The face of a robot hostess is a glossy black visor with two glowing ring eyes, set flush in a recess 2.1 mm deep in a rounded head of 94 mm radius and 87 mm half height; the recess is about 169 mm wide and runs from 26 mm below the head's centre to 59 above. Each eye, 13.3 degrees to the side and 15 mm above centre, has a red oval lens ring 33 x 40 mm outside, 15 x 22 inside and 2 mm thick, flush with the surface, round a black pupil with a 4 mm light pipe, lit from behind through an opening in the head at least 37 x 44 mm. It is handled by guests' children and wiped daily, and 120 are needed a year.

The pupil is the difficulty: it must float inside a lit ring, yet stay fixed to the visor. I print the piece in black resin, which resolves such small features and polishes to a gloss.

The shell is 2 mm thick and follows the head, so it ends flush with 0.1 mm left for adhesive. Behind each eye it thickens to 4 mm, in an oval 1.6 mm larger than the lens all round, which fits into the head's opening.

That extra depth forms a ledge 1 mm wide round both edges of the lens, so the ring can't be pushed through. Between the ledges the light has a clear slot 7 mm wide. Two spokes, each 2 mm wide, cross it behind the lens and carry the pupil, where they shade little of the glow. A 4.1 mm hole in the pupil takes the light pipe.

CAD program (FreeCAD, mm):

```python
"""Visor. Black and polished. The eye rings lie flush in it, on a ledge; two spokes behind each carry its pupil, which has a lit dot.
Drawn in its place on the robot, which faces -y: the origin is on the floor under the neck, and the head's centre is at (0, -8, 1473)."""

import math
import FreeCAD as App
import Part
from FreeCAD import Vector

HEIGHT = 1560
GLUE = 0.1
HEAD_R, HEAD_H, HEAD_Y = 94, 87, -8         # a spheroid: radius, half height, centre ahead of the neck
HEAD_Z = HEIGHT - HEAD_H
VISOR_LINE = [(0, 1532), (31, 1530), (58, 1523), (76, 1512), (84, 1499), (80, 1484), (69, 1467), (47, 1454), (23, 1448), (0, 1447)]
VISOR_T, VISOR_APEX = 2, 5                  # its edge points at this y
EYE_ANGLE, EYE_Z, EYE_W, EYE_H, EYE_BAND, EYE_DOT = 13.3, 1488, 33, 40, 9, 4


def ring(points):
    curve = Part.BSplineCurve()
    curve.interpolate(Points=points, PeriodicFlag=True, Parameters=[float(k) for k in range(len(points) + 1)])
    return Part.Wire([curve.toShape()])


def both_sides(half):
    return [*half, *((-x, z) for x, z in half[-2:0:-1])]


def head_body(wall=0.0):
    centre = Vector(0, HEAD_Y, HEAD_Z)
    top = centre + Vector(0, 0, HEAD_H - wall)
    bottom = centre - Vector(0, 0, HEAD_H - wall)
    ellipse = Part.Ellipse(centre + Vector(0, HEAD_R - wall, 0), top, centre)
    arc = Part.ArcOfEllipse(ellipse, -math.pi / 2, math.pi / 2)
    profile = Part.Face(Part.Wire([arc.toShape(), Part.LineSegment(top, bottom).toShape()]))
    return profile.revolve(Vector(0, HEAD_Y, 0), Vector(0, 0, 1), 360)


def visor_cone():
    """The visor's outline as a cone out of the head: its edge stands nearly square to the skin."""
    line = [Vector(x, HEAD_Y - HEAD_R * math.sqrt(1 - (x / HEAD_R) ** 2 - ((z - HEAD_Z) / HEAD_H) ** 2), z) for x, z in both_sides(VISOR_LINE)]
    apex = Vector(0, VISOR_APEX, HEAD_Z)
    rings = [ring([apex + (p - apex) * ((y - apex.y) / (p.y - apex.y)) for p in line]) for y in (-10, -110)]
    return Part.makeLoft(rings, True, True)


def eye_plane(side):
    """On the head's axis at the eyes' height, looking out through one eye."""
    turn = App.Rotation(Vector(0, 0, 1), side * EYE_ANGLE) * App.Rotation(Vector(1, 0, 0), 90)
    return App.Placement(Vector(0, HEAD_Y, EYE_Z), turn)


def eye_prism(width, height):
    """An upright ellipse, given by its half width and half height, carried out along z."""
    centre = Vector(0, 0, HEAD_R - 30)
    ellipse = Part.Ellipse(centre + Vector(0, height, 0), centre - Vector(width, 0, 0), centre)
    return Part.Face(Part.Wire([ellipse.toShape()])).extrude(Vector(0, 0, 40))


def eye_band(side, grow=0.0, filled=False):
    """The ring of one eye, grown at both edges, carried out through the face."""
    band = eye_prism(EYE_W / 2 + grow, EYE_H / 2 + grow)
    if not filled:
        band = band.cut(eye_prism(EYE_W / 2 - EYE_BAND - grow, EYE_H / 2 - EYE_BAND - grow))
    return band.transformed(eye_plane(side).toMatrix())


def eye_dot(side):
    """The point on the skin in the middle of one eye, and the way out square to it."""
    plane, rise = eye_plane(side), EYE_Z - HEAD_Z
    ahead = plane.Rotation.multVec(Vector(0, 0, 1))
    out = HEAD_R * math.sqrt(1 - (rise / HEAD_H) ** 2)
    return plane.Base + ahead * out, ahead * (out / HEAD_R ** 2) + Vector(0, 0, rise / HEAD_H ** 2)


def rod(point, way, d, length, back=0.0):
    """A cylinder from back behind a point to length ahead of it."""
    way = Vector(way)
    way.normalize()
    return Part.makeCylinder(d / 2, length + back, point - way * back, way)


part = head_body().cut(head_body(VISOR_T)).common(visor_cone())
for side in (-1, 1):
    ledge = eye_band(side, 1.6, filled=True).common(head_body(VISOR_T / 2).cut(head_body(2 * VISOR_T)))
    part = part.fuse(ledge).removeSplitter()
    part = part.cut(eye_band(side, GLUE).cut(head_body(VISOR_T + GLUE)))
    spokes = Part.makeBox(60, 2, 200, Vector(-30, -1, 0)).transformed(eye_plane(side).toMatrix())
    part = part.cut(eye_band(side, -1).cut(spokes))
    point, way = eye_dot(side)
    part = part.cut(rod(point, way, EYE_DOT + GLUE, 3 * VISOR_T, back=3 * VISOR_T))

result = part.removeSplitter()
Part.show(result)
```
